The elbow housing of a welding robot is open on one side for its motor and plugs. This part closes the opening and carries the end of the cable conduit. x and z are measured from the elbow axis, in the plane of the rim.

- The rim spans x −78 to 164 and z 54 to 194. Its lower rear corner is cut off along a slope, roughly from (−78, 144) to (75, 54).
- The conduit, 36 mm thick, comes in across that slope. The part may stand up to 6 mm outside the rim.
- The rim has M5 threads at (−62, 178), (−62, 154), (146, 176) and (146, 70).
- A conduit clamp lies against the inside at (36, 96), turned −25°, with two M4 threads 46 mm apart.
- The conduit tugs at it with every move. Spatter strikes the outside.
- Weight here loads the shoulder drive.
- 1,500 a year.

Since weight at the elbow costs shoulder torque, the cover is aluminium sheet, 5052 at 3.04 mm. That is thick enough to take the conduit's pull through two screws without a stiffening fold, so the part stays a flat laser-cut blank, tumbled and painted.

Its outline follows the rim with five rounded corners. Along the slope it reaches about 5 mm past the rim, over the place where the conduit enters.

Four 5.5 mm holes meet the housing's threads. Two 4.5 mm holes, at (15, 106) and (57, 86), take the clamp's screws from outside. The clamp can therefore be closed round the conduit with the cover still in the hand, and cover and conduit then go on together.

The model, in FreeCAD:

```python
"""Elbow cover."""

import math

import FreeCAD as App
import Part
from FreeCAD import Vector

CLEARANCE = {3: 3.4, 4: 4.5, 5: 5.5, 6: 6.6, 8: 9, 10: 11, 12: 13.5, 16: 18}
GAUGE_11 = 3.04
CLAMP_PITCH = 46
ELBOW_COVER = ((-82, 193, 8), (-82, 142, 16), (68, 53, 30), (163, 53, 20), (163, 193, 20))
ELBOW_COVER_AT = ((-62, 178), (-62, 154), (146, 176), (146, 70))
ELBOW_CLAMP_AT, ELBOW_CLAMP_TURN = (36, 96), -25


def outline(points):
    """A face from corners (u, v) or (u, v, radius)."""
    spots, runs = [Vector(p[0], p[1], 0) for p in points], []
    for k, p in enumerate(spots):
        r = points[k][2] if len(points[k]) > 2 else 0
        if not r:
            runs.append((p,))
            continue
        a = (spots[k - 1] - p).normalize()
        b = (spots[(k + 1) % len(spots)] - p).normalize()
        half = a.getAngle(b) / 2
        reach = r / math.tan(half)
        middle = (a + b).normalize() * (r / math.sin(half) - r)
        runs.append((p + a * reach, p + middle, p + b * reach))
    edges = []
    for run, following in zip(runs, runs[1:] + runs[:1]):
        if len(run) == 3:
            edges.append(Part.Arc(*run).toShape())
        if (run[-1] - following[0]).Length > 1e-5:
            edges.append(Part.LineSegment(run[-1], following[0]).toShape())
    return Part.Face(Part.Wire(edges))


def clamp_screws(at, turn):
    turn = math.radians(turn)
    return [(at[0] + way * CLAMP_PITCH / 2 * math.cos(turn),
             at[1] + way * CLAMP_PITCH / 2 * math.sin(turn)) for way in (-1, 1)]


def plate(face, t, holes):
    """A flat blank with its round holes, given as (diameter, places)."""
    blank = face.extrude(Vector(0, 0, t))
    drills = [Part.makeCylinder(d / 2, t + 2, Vector(x, y, -1)) for d, places in holes for x, y in places]
    return blank.cut(drills)


def cover(blank, screws, clamp_at, clamp_turn):
    """A flat cover with x and z of its link as its axes, and the screws of its conduit clamps."""
    return plate(blank, GAUGE_11, [(CLEARANCE[5], screws), (CLEARANCE[4], clamp_screws(clamp_at, clamp_turn))])


result = cover(outline(ELBOW_COVER), ELBOW_COVER_AT, ELBOW_CLAMP_AT, ELBOW_CLAMP_TURN)
Part.show(result)
```
